This is the locking leaf of a pair of flush cabinet doors on a dusty workshop machine, 240 a year. From its hinge line, the cabinet's frame begins about 1.5 mm to one side and the other leaf 654.5 mm to the other, in an opening 645 mm high with 15 mm corners at the hinges; two hinges take M5 screws 15 mm from that line, 217 and 247 mm above and below mid-height, into a tapped bar welded behind. A quarter-turn lock with a body of 24 × 56 mm sits at mid-height, 607.5 mm from the hinge line, with M4 screws 38 mm above and below, and the closed door rests on stops 15 mm behind its front face. It is moved by hand only.

A flat sheet of this size would rattle and bend at the lock, so the door is a shallow pan: 650 × 640 mm in 1.52 mm DC01, with all four edges folded back. The folds are 15 mm deep, so their edges meet the stops just as the face comes flush. At about 5.4 kg the leaf is light enough for two small hinges.

The outline leaves 3 mm to the other leaf and 2.5 mm above and below. At the hinged side the corners stay within 12 mm radii, which follow the opening's 15. The folds stop short of the corners, so the sheet needs no corner welding or drawing tool.

The lock's window is 24.6 × 56.6 mm, 0.3 mm clear all round, so the body can't turn when the key does. Hinge and lock holes are cut by the same laser.

CAD program (CadQuery, mm):

```python
"""Latch door. The origin is the middle of its front face, the folds go toward +z, y runs along its height, and the hinge line is at x = 326.5."""

import cadquery as cq


def both(half, middle=0):
    return middle - half, middle + half


DOOR_SHEET = 1.52
CLEAR = {3: 3.4, 4: 4.5, 5: 5.5, 6: 6.6, 8: 9, 10: 11}
DOOR_W, DOOR_H, DOOR_DEPTH, DOOR_GAP, DOOR_R = 650, 640, 15, 3, 12
HINGE_HOLE = 15
HINGE_Z = both(232)
LATCH_IN = 44
LATCH_SCREW_Z = 38
LATCH_BODY = (24, 56)


def folded(plane, w, depth, t, ends):
    """Sheet of thickness t with a flange folded up at each side of its width, between two ends along the plane's normal."""
    return (
        cq.Workplane(plane)
        .workplane(offset=ends[0])
        .moveTo(-w / 2, depth)
        .lineTo(-w / 2, 2 * t)
        .tangentArcPoint((2 * t, -2 * t))
        .lineTo(w / 2 - 2 * t, 0)
        .tangentArcPoint((2 * t, 2 * t))
        .lineTo(w / 2, depth)
        .lineTo(w / 2 - t, depth)
        .lineTo(w / 2 - t, 2 * t)
        .tangentArcPoint((-t, -t))
        .lineTo(2 * t - w / 2, t)
        .tangentArcPoint((-t, t))
        .lineTo(t - w / 2, depth)
        .close()
        .extrude(ends[1] - ends[0])
    )


def discs(points, d, length):
    return cq.Workplane("XY").pushPoints(points).circle(d / 2).extrude(length)


def pan(w, h, depth, t, radius):
    """A sheet face on z = 0 with four flanges folded up and open corners, which are round at +x."""
    sides = folded("XZ", w, depth, t, both(h / 2 - radius))
    ends = folded("YZ", h, depth, t, (2 * t - w / 2, w / 2 - radius))
    corners = [(w / 2 - radius, y) for y in both(h / 2 - radius)]
    return sides.union(ends).union(discs(corners, 2 * radius - 4 * t, t))


HINGE_SCREW_Z = [z for hinge in HINGE_Z for z in both(HINGE_HOLE, hinge)]
DOOR_HINGE_HOLES = [(DOOR_W / 2 + DOOR_GAP / 2 - HINGE_HOLE, z) for z in HINGE_SCREW_Z]
LATCH_X = LATCH_IN - DOOR_W / 2

latch_opening = (
    cq.Workplane("XY")
    .center(LATCH_X, 0)
    .rect(LATCH_BODY[0] + 0.6, LATCH_BODY[1] + 0.6)
    .extrude(DOOR_SHEET)
    .edges("|Z")
    .fillet(2)
)

result = (
    pan(DOOR_W, DOOR_H, DOOR_DEPTH, DOOR_SHEET, DOOR_R)
    .cut(discs(DOOR_HINGE_HOLES, CLEAR[5], DOOR_SHEET))
    .cut(latch_opening)
    .cut(discs([(LATCH_X, z) for z in both(LATCH_SCREW_Z)], CLEAR[4], DOOR_SHEET))
)
```
